- Carries one motor of a quadcopter. Distances in mm along the arm from the craft's centre.
- Motor: axis at 152, bell 27 across, four M3 on a 16 circle at 45° to the arm. Its shaft end, 4 thick, dips 0.3 below the seat.
- Root: clamped between two flat plates from 28 to 60, with M3 screws at 39 and 52. These alone set the arm's direction, and the blades pass 4 from the body.
- Loads at the motor: 15 N up in flight, 50 N in handling. A hard landing pushes up 110 N at 164.
- The motor needs cover against knocks from the side.
- One spare must suit all four corners, left and right, and damage must show by eye.
- 1,600 a year.

A flat piece with its holes symmetric about the centre line can be turned over, so one shape serves both hands. It is milled from 5 mm aluminium 7075-T6, which bends visibly instead of cracking inside.

The free length is 92 mm and the beam 11 mm wide, with a section modulus of 46 mm³. Handling gives 50 × 92 / 46 = 100 MPa. The landing acts on a 104 mm lever and gives 250 MPa, half of yield. In flight the motor lifts 0.5 mm.

The root widens to 17 mm round the screws. Its holes are 3.1 mm, because they stand only 13 mm apart. That play moves the motor 0.8 mm each way; 3.3 mm holes would allow 2.5 mm of the 4 mm.

Round the motor the plate spreads into a guard with two horns, which reach 26 mm from the axis against the bell's 13.5 mm. Two windows lighten it, and a 7 mm hole clears the shaft.

CAD program (build123d, mm):

```python
"""Arm. From the motor's axis; the same piece is turned over for the other hand."""

from math import cos, radians, sin
from build123d import *

MOTOR_R = 152  # centre to each rotor axis
ARM_T = 5
M3_CLEAR = 3.3
M3_CLOSE = 3.1
ARM_W, ROOT_W = 11, 17
ROOT_R = 31
ROOT_TAPER_R = 53
TAB_R = 60
ARM_SCREW_R = (39, 52)
MOTOR_PCD, MOTOR_RELIEF = 16, 7  # four M3 on a 16 mm circle, the standard face of 22 and 23 mm motors
CORNER_R = 1.3  # smallest inside radius, for a 2 mm router bit
GUARD = [(-16, -5.5, 8), (-8, -12.5, 3), (-4, -27, 1.5), (7.5, -19, 2), (19.5, 12.5, 2), (19.5, 18, 1.5), (9.5, 18.5, 2), (-7, 11.5, 8), (-15, 5.5, 8)]
GUARD_WINDOWS = [[(-4.8, -12), (-1.8, -22), (4.8, -17), (7, -10.8), (1.5, -12.8)], [(3.5, 12.8), (10, 15.8), (17.2, 15.2), (13.2, 4.8), (9.4, 9.6)]]


def on_arm(heading, r, v=0):
    """x and y of the point r along an arm and v to its left."""
    c, s = cos(radians(heading)), sin(radians(heading))
    return r * c - v * s, r * s + v * c


def rounded(corners):
    """A face through corners (x, y, radius)."""
    with BuildSketch(mode=Mode.PRIVATE) as outline:
        with BuildLine():
            FilletPolyline([c[:2] for c in corners], radius=[c[2] for c in corners], close=True)
        make_face()
    face = outline.face()
    return face if face.normal_at().Z > 0 else -face


def window(points):
    return rounded([(x, y, CORNER_R) for x, y in points])


MOTOR_HOLES = [on_arm(45 + 90 * k, MOTOR_PCD / 2) for k in range(4)]

root = [(ROOT_R, ROOT_W / 2, 3), (ROOT_TAPER_R, ROOT_W / 2, 4), (TAB_R, ARM_W / 2, 6)]
with BuildPart() as arm:
    with BuildSketch():
        add(rounded([(r - MOTOR_R, -v, k) for r, v, k in root] + GUARD + [(r - MOTOR_R, v, k) for r, v, k in reversed(root)]))
        for points in GUARD_WINDOWS:
            add(window(points), mode=Mode.SUBTRACT)
        Circle(MOTOR_RELIEF / 2, mode=Mode.SUBTRACT)
        with Locations(*MOTOR_HOLES):
            Circle(M3_CLEAR / 2, mode=Mode.SUBTRACT)
        with Locations(*[(r - MOTOR_R, 0) for r in ARM_SCREW_R]):  # close on the screws, which set the arm's heading
            Circle(M3_CLOSE / 2, mode=Mode.SUBTRACT)
    extrude(amount=ARM_T)

result = arm.part
```
